This part closes the right end of a mower's drive housing and carries the wheel's bearing. Datum: x outward from the joint face, y and z from the housing's front and foot.

- Housing: 115 x 130 mouth, wall 2.6; screws of 3.9 at (4.6, 5.5), (110.4, 16.7), (92.7, 116.6), (4.6, 123.8). A 1.5 mm sponge cord seals the joint.
- Wheel axis (63, 91): ball bearing 12 x 24 x 6 at x 15 to 21, taking 240 N and locating the shaft both ways; lip seal 26 x 6 from x 25.5.
- Gear bushes: 10 outside at (63, 45.5), 8 outside at (28.2, 61.7), flange undersides at x 5.2.
- An inner carrier with sockets seats at x -2.5, at (14, 98), (99.5, 68), (102.5, 31), (13, 17.5), held by a 2.9 x 13 tapping screw at each, and sets the gear centres.
- Chassis: 32 mm boss with two 6 mm radial keys; 14 mm stud, 7.5 bore, at (63, 34.5).

The wheel hub starts at x 34.5. Rain, grass. 25,000 a year.

Three gear axes hang on this part, so its seats may not move when it gets wet. Nylon would swell; PBT with 30% glass doesn't, and it moulds well at this volume. The boss's keys stand 5.5 mm off the dome, so the mould needs slides beneath them. The recess at (63, 45.5) is 7 mm across and clears the stud's foot by 0.5 mm; at 8.5 mm it would run 0.25 mm under the foot, where the mould can't draw.

The bearing sits between a moulded shoulder and a circlip groove, which hold it both ways. Its seat is bored to 23.92 mm after moulding, for a press fit. The boss ends at x 32, short of the hub.

A dome 14 mm high with 2.5 mm walls makes room for the gear bushes. Ribs 1.5 mm thick tie their bosses to each other and to the bearing's. Four pegs, 6.5 mm at the tip, carry the inner carrier; ribs 8 mm high brace them to the dome's walls.

A groove 1 mm deep pinches the 1.5 mm cord, so the housing squeezes it by a third. Inside it a 4 mm spigot enters the mouth with 0.15 mm of play. Its last 2 mm slope at 30°, to lift a sagging drive into place.

CAD program (build123d, mm):

```python
"""Right cover."""

import functools
import math
from build123d import *

LEAD_IN = 0.4
SLACK = 0.1
HALF = 89.5  # housing's middle to the joint face; GEARS_END, BEARING_X, SEAL_X and COLUMN_X count from that middle
DEPTH, HEIGHT, PARTING = 115, 130, 57
TOP_DEPTH, TOP_FALL = 94, 0.03  # the housing's top falls both ways from y = PARTING
KNEE_Z, TOE_Z = 55, 1
HEEL_Z = 13  # the underside rises to the back
WALL, DRAFT, CORE_DRAFT = 2.6, 1, 0.55
CORNER_R = 4.5
SIDE = [(0, TOE_Z, CORNER_R), (PARTING, 0, 0), (DEPTH, HEEL_Z, CORNER_R), (DEPTH, KNEE_Z, 0),  # y, z, radius
        (TOP_DEPTH, HEIGHT - (TOP_DEPTH - PARTING) * TOP_FALL, CORNER_R), (PARTING, HEIGHT, 0), (0, HEIGHT - PARTING * TOP_FALL, CORNER_R)]
MARK_D, MARK_DEPTH = 8, 0.15  # ejector marks
SCREW_EDGE = 4.6  # cover screws from the outline
REAR_TOP, REAR_SCREW_DOWN = 4, 11.5  # at this corner of SIDE the screw lies lower, in a notch of the pad
SCREW_LAND, SCREW_BLEND, SCREW_FLARE = 1.9, 4.3, 12  # the mouth's way round each screw
COVER_CLEAR = 4.2
FIRST_PINION = dict(module=0.8, teeth=12, shift=0.35, backlash=0.04)
SECOND_WHEEL = dict(module=0.8, teeth=84, shift=-0.35, backlash=0.12)
SECOND_PINION = dict(module=1, teeth=25, shift=0.3, backlash=0.06)
OUTPUT_GEAR = dict(module=1, teeth=66, shift=-0.3, backlash=0.06)


def slope(degrees):
    return math.tan(math.radians(degrees))


def polar(radius, degrees, centre=(0, 0)):
    return centre[0] + radius * math.cos(math.radians(degrees)), centre[1] + radius * math.sin(math.radians(degrees))


def centres(pinion, wheel):
    return pinion["module"] * (pinion["teeth"] + wheel["teeth"]) / 2


AXLE = (63, 91)  # y, z of the wheel shafts
TO_SECOND = -90
TO_FIRST = 155
SECOND = polar(centres(SECOND_PINION, OUTPUT_GEAR), TO_SECOND, AXLE)
FIRST = polar(centres(FIRST_PINION, SECOND_WHEEL), TO_FIRST, SECOND)
GEARS_END = 92.5
FIRST_JOURNAL = 4
SECOND_JOURNAL = 6
JOURNAL_LONG = 6
BUSH_WALL, BUSH_FLANGE = 2, 2  # ISO 2795 flange bushes; the flange is as wide as it is thick
BUSH_PRESS = 0.08
END_PLAY = 0.2
BEARING_X, BEARING = 104.5, (12, 24, 6)  # 6901, between a shoulder and a circlip on the shaft and in the cover
BEARING_END = BEARING_X + BEARING[2]
BEARING_SEAT = BEARING[1] - BUSH_PRESS  # bored
BORE_GROOVE = 25.2
BORE_SLOT = 1.3
SEAL_X, SEAL = 115, (17, 26, 6)
COVER_WALL, COVER_DRAFT, FLANGE_R = 2.5, 2, 0.8
PAD_HIGH, PAD_REAR_HIGH, PAD_STEP_Y, PAD_R = 5, 6, 50, 1.5
DOME_HIGH, DOME_R, DOME_TOP, DOME_BACK, DOME_CORNER = 14, 2.5, 111, 111, 4
DOME = [(COVER_WALL, 9.7, DOME_CORNER), (62, 7.5, 0), (DOME_BACK, 23.5, DOME_CORNER), (DOME_BACK, KNEE_Z, 0),
        (96, DOME_TOP, DOME_CORNER), (COVER_WALL, DOME_TOP, DOME_CORNER)]
COVE_R, COVE_FROM, COVE_TO = 2.5, 7, 86  # blend from the pad up to the dome's top
BOSS_D, BOSS_END = 32, 32
LUG_X, LUG_LONG, LUG_WIDE, LUG_UP, LUG_DOWN = 19.5, 4.5, 6, 21.5, 25.5
STUD_Z, STUD_D, STUD_BORE, STUD_HIGH = 34.5, 14, 7.5, 6.5
RECESS_D, RECESS_DEPTH = 7, 2.5  # clears the stud's foot, so that the mould can draw
RECESSES = {1: [SECOND, (43, 84)], -1: [SECOND, FIRST]}
COVER_MARK = (14, 17)
SPIGOT_LONG, SPIGOT_PLAY, ROOM_INSET, PAD_ROOM = 4, 0.15, 5.2, 3
SPIGOT_LEAD, SPIGOT_ANGLE = 2, 30  # lifts a drive that hangs 1.3 low into the mouth
CORD_LAND = 0.9
CORD_GROOVE = 1.4
CORD_DEPTH = 1
CORD_R = 20
RECESS_BOSS_D, SEAT_WALL, SHOULDER_BORE, RIB, RIB_HIGH = 12, 2.4, 21, 1.5, 5
COLUMNS = [(14, 98), (99.5, 68), (102.5, 31), (13, 17.5)]  # where the carrier stands on the cover
COLUMN_X = 87
PEG_D = 6.5
PEG_RIB_REACH, PEG_RIB_HIGH = 12, 8  # ribs tie each peg to the walls of the dome that are so near
CARRIER_PILOT = 2.4
COVER_BUSH_X = GEARS_END + END_PLAY + BUSH_FLANGE


def moved_in(corners, inset):
    """The corners (u, v, radius) of an anticlockwise outline, with every edge moved in by inset."""
    points = [Vector(u, v) for u, v, _ in corners]
    moved = []
    for k, here in enumerate(points):
        a, b = (here - points[k - 1]).normalized(), (points[(k + 1) % len(points)] - here).normalized()
        spot = here + Vector(0, 0, 1).cross(a + b) * (inset / (1 + a.dot(b)))
        radius = corners[k][2] and max(corners[k][2] - math.copysign(1, a.cross(b).Z) * inset, 0)
        moved.append((spot.X, spot.Y, radius))
    return moved


def outline(plane, corners, inset=0):
    """A sketch on plane: the outline through corners, moved in by inset, with its corner radii."""
    corners = moved_in(corners, inset)
    with BuildSketch() as sketch:
        Polygon(*[c[:2] for c in corners], align=None)
        for u, v, radius in corners:
            if radius:
                fillet(sketch.vertices().sort_by_distance((u, v, 0))[0], radius)
    return plane * sketch.sketch.face()


def oblong(wide, high, radius):
    return [(u * wide / 2, v * high / 2, radius) for u, v in ((-1, -1), (1, -1), (1, 1), (-1, 1))]


def box_corners(us, vs):
    return [(us[i], vs[j], 0) for i, j in ((0, 0), (1, 0), (1, 1), (0, 1))]


def drafted(plane, corners, depth, angle, inset=0):
    """An outline on plane, extruded by depth and narrowing by the draft angle."""
    with BuildPart() as prism:
        extrude(outline(Plane.XY, corners, inset), depth, dir=(0, 0, 1))
        draft(prism.faces().filter_by(Plane.XY, reverse=True), Plane.XY, angle if depth > 0 else -angle)
    return plane * prism.part


def section(points):
    """Half a section (r, z) of a round piece, to revolve about z."""
    with BuildSketch(Plane.XZ) as sketch:
        Polygon(*points, align=None)
    return sketch.sketch


def pegs(plane, spots, d, depth, angle=CORE_DRAFT, lead_in=0):
    """Round bosses or cored holes on plane, d across at their root and narrowing by the draft angle."""
    r, lean = d / 2, slope(angle)
    root = [(r + lead_in, 0), (r - lead_in * lean, math.copysign(lead_in, depth))] if lead_in else [(r, 0)]
    with BuildPart() as peg:
        revolve(section([(0, 0), *root, (r - abs(depth) * lean, depth), (0, depth)]), Axis.Z)
    return [plane * Pos(*spot) * peg.part for spot in spots]


def ribs(plane, runs, thick, depth):
    """Drafted ribs on plane, each from one spot to another."""
    made = []
    for a, b in runs:
        run = Vector(b) - Vector(a)
        place = Location((Vector(a) + Vector(b)) / 2, (0, 0, math.degrees(math.atan2(run.Y, run.X))))
        made.append(drafted(Plane(plane.location * place), oblong(run.length, thick, 0), depth, DRAFT))
    return made


def bush_seat(journal):
    return journal + 2 * BUSH_WALL - BUSH_PRESS


def bush_boss(journal):
    return journal + 2 * (BUSH_WALL + SEAT_WALL)


def across(x):
    return Plane.YZ.offset(x)


def round_screws():
    """The outline of the housing's mouth, which is the side outline led inside the four cover screws, and their places."""
    corners, screws, places = [], moved_in(SIDE, SCREW_EDGE), []
    for k, (y, z, radius) in enumerate(SIDE):
        if not radius:
            corners.append((y, z, 0))
            continue
        here, screw = Vector(y, z), Vector(screws[k][:2])
        ways = [(Vector(SIDE[j % len(SIDE)][:2]) - here).normalized() for j in (k - 1, k + 1)]
        if k == REAR_TOP:
            here += ways[0] * REAR_SCREW_DOWN
            screw, ways[1] = here + ways[0].rotate(Axis.Z, -90) * SCREW_EDGE, -ways[0]
        flanks = [way.rotate(Axis.Z, turn * SCREW_FLARE) for way, turn in zip(ways, (-1, 1))]
        ends = [here + way * (((screw - here).dot(flank) + SCREW_LAND) / way.dot(flank)) for way, flank in zip(ways, flanks)]
        apex = screw + (flanks[0] + flanks[1]) * (SCREW_LAND / (1 + flanks[0].dot(flanks[1])))
        corners += [(ends[0].X, ends[0].Y, SCREW_BLEND), (apex.X, apex.Y, SCREW_LAND), (ends[1].X, ends[1].Y, SCREW_BLEND)]
        if k == REAR_TOP:
            corners.append(SIDE[k])
        places.append((screw.X, screw.Y))
    return corners, places


MOUTH, COVER_SCREWS = round_screws()
CORD_RUN = [(y, z, radius or CORD_R) for y, z, radius in MOUTH]
GEAR_AXES = [(FIRST, FIRST_JOURNAL), (SECOND, SECOND_JOURNAL)]
SEAT_DEEP = JOURNAL_LONG - BUSH_FLANGE + LEAD_IN


def peg_size(from_tip):
    return PEG_D + 2 * from_tip * slope(CORE_DRAFT)


def peg_ribs():
    """Runs from each peg square into the dome's walls beside it, and between the two pegs at the back"""
    walls = outline(Plane.XY, DOME, COVER_WALL - LEAD_IN).edges().filter_by(GeomType.LINE)
    return [COLUMNS[1:3], *[(spot, wall.closest_points(spot)[0]) for spot in COLUMNS for wall in walls if wall.distance_to(spot) < PEG_RIB_REACH]]


def pad(high):
    with BuildPart() as step:
        add(drafted(across(COVER_WALL), MOUTH, high - COVER_WALL, COVER_DRAFT, COVER_WALL))
        fillet(step.edges().group_by(Axis.X)[-1], PAD_R)
    return step.part


@functools.cache
def cover_skin():
    """The right cover's outside, as one solid."""
    with BuildPart() as rear_pad:
        add(pad(PAD_REAR_HIGH))
        zone = box_corners((PAD_STEP_Y, DEPTH), (AXLE[1], 2 * HEIGHT))
        add(drafted(Plane.YZ, zone, DOME_HIGH, COVER_DRAFT), mode=Mode.INTERSECT)
    with BuildPart() as dome:
        add(drafted(across(COVER_WALL), DOME, DOME_HIGH - COVER_WALL, COVER_DRAFT))
        fillet(dome.edges().group_by(Axis.X)[-1], DOME_R)
    with BuildPart() as cove:
        with BuildSketch(Plane.XZ.offset(-COVE_FROM)), Locations((PAD_HIGH + COVE_R, DOME_TOP + COVE_R - LEAD_IN)):
            Rectangle(2 * COVE_R, 2 * COVE_R, align=(Align.MAX, Align.MAX))
            Circle(COVE_R + LEAD_IN / 4, mode=Mode.SUBTRACT)
        extrude(amount=COVE_FROM - COVE_TO)
        split(bisect_by=across(COVER_WALL + LEAD_IN))
    lugs = [(AXLE[0] + y, AXLE[1] + z + (LUG_UP - LUG_DOWN) / 2, r) for y, z, r in oblong(LUG_WIDE, LUG_UP + LUG_DOWN, 1.5)]
    stud = [(AXLE[0], STUD_Z)]
    with BuildPart() as skin:
        add(drafted(Plane.YZ, SIDE, COVER_WALL, COVER_DRAFT))
        fillet(skin.edges().group_by(Axis.X)[-1], FLANGE_R)
        add([pad(PAD_HIGH), rear_pad.part, dome.part, cove.part])
        add(pegs(across(DOME_HIGH), [AXLE], BOSS_D, BOSS_END - DOME_HIGH, DRAFT))
        fillet(skin.edges().group_by(Axis.X)[-1], FLANGE_R)
        add(drafted(across(LUG_X), lugs, LUG_LONG, DRAFT))
        add(pegs(across(DOME_HIGH), stud, STUD_D, STUD_HIGH, COVER_DRAFT))
        add(pegs(across(DOME_HIGH + STUD_HIGH), stud, STUD_BORE, -STUD_HIGH, COVER_DRAFT, LEAD_IN), mode=Mode.SUBTRACT)
        add(pegs(across(DOME_HIGH), [COVER_MARK], MARK_D, -MARK_DEPTH, 45), mode=Mode.SUBTRACT)
    return skin.part


side = 1

ceiling, mouth = DOME_HIGH - COVER_WALL, across(-SPIGOT_LONG)
boss_end, peg_end = COVER_BUSH_X - HALF, COLUMN_X - HALF
with BuildPart() as room:
    add(drafted(across(COVER_WALL), DOME, ceiling - COVER_WALL, COVER_DRAFT, COVER_WALL))
    add(drafted(mouth, MOUTH, SPIGOT_LONG + ceiling, DRAFT, ROOM_INSET), mode=Mode.INTERSECT)
    add(drafted(mouth, MOUTH, SPIGOT_LONG + PAD_ROOM, DRAFT, ROOM_INSET))
runs = [(AXLE, SECOND), (SECOND, FIRST), (AXLE, COLUMNS[0]), (AXLE, COLUMNS[1]), (FIRST, COLUMNS[0]), (FIRST, COLUMNS[3]),
        (SECOND, COLUMNS[1]), (SECOND, COLUMNS[2]), (SECOND, COLUMNS[3])]
seat, clip, floor = BEARING_X - HALF, BEARING_END - HALF, SEAL_X - HALF
outer, grip, straight = SEAL[1] / 2, BEARING_SEAT / 2, SPIGOT_LONG - SPIGOT_LEAD
with BuildPart() as throat:
    revolve(section([(0, 0), (outer + 2 * LEAD_IN, 0), (outer + LEAD_IN, ceiling), (SHOULDER_BORE / 2 + SLACK, ceiling), (SHOULDER_BORE / 2, seat),
                     (grip, seat), (grip, clip), (BORE_GROOVE / 2, clip), (BORE_GROOVE / 2, clip + BORE_SLOT), (grip, clip + BORE_SLOT),
                     (grip, floor - LEAD_IN), (grip + LEAD_IN, floor), (outer - SEAL[2] * slope(DRAFT), floor),
                     (outer, BOSS_END - LEAD_IN), (outer + LEAD_IN, BOSS_END), (0, BOSS_END)]), Axis.Z)
with BuildPart() as groove:
    extrude(outline(Plane.YZ, CORD_RUN, CORD_LAND), CORD_DEPTH, dir=(1, 0, 0))
    extrude(outline(Plane.YZ, CORD_RUN, CORD_LAND + CORD_GROOVE), CORD_DEPTH, dir=(1, 0, 0), mode=Mode.SUBTRACT)
with BuildPart() as part:
    add(cover_skin())
    add(drafted(Plane.YZ, MOUTH, -straight, COVER_DRAFT, WALL + SPIGOT_PLAY))
    add(drafted(across(-straight), MOUTH, -SPIGOT_LEAD, SPIGOT_ANGLE, WALL + SPIGOT_PLAY + straight * slope(COVER_DRAFT)))
    add(groove.part, mode=Mode.SUBTRACT)
    add(room.part, mode=Mode.SUBTRACT)
    add(pegs(across(ceiling), [AXLE], BOSS_D - LEAD_IN, -RIB_HIGH - LEAD_IN, DRAFT))
    for spot, journal in GEAR_AXES:
        add(pegs(across(ceiling), [spot], bush_boss(journal), boss_end - ceiling, DRAFT))
    add(pegs(across(ceiling), RECESSES[side][1:] if side > 0 else [], RECESS_BOSS_D, -RECESS_DEPTH, DRAFT))
    add(pegs(across(ceiling), COLUMNS, peg_size(ceiling - peg_end), peg_end - ceiling))
    add(ribs(across(ceiling), runs, RIB, -RIB_HIGH))
    add(ribs(across(ceiling), peg_ribs(), RIB, -PEG_RIB_HIGH))
    add(Plane.YZ * Pos(*AXLE) * throat.part, mode=Mode.SUBTRACT)
    add(pegs(across(DOME_HIGH), RECESSES[side], RECESS_D, -RECESS_DEPTH, COVER_DRAFT), mode=Mode.SUBTRACT)
    for spot, journal in GEAR_AXES:
        add(pegs(across(boss_end), [spot], bush_seat(journal), SEAT_DEEP, 0, LEAD_IN), mode=Mode.SUBTRACT)
    add(pegs(across(peg_end), COLUMNS, CARRIER_PILOT, ceiling - peg_end, CORE_DRAFT, LEAD_IN), mode=Mode.SUBTRACT)
    add(pegs(across(COVER_WALL), COVER_SCREWS, COVER_CLEAR, -COVER_WALL, DRAFT), mode=Mode.SUBTRACT)

result = part.part
```
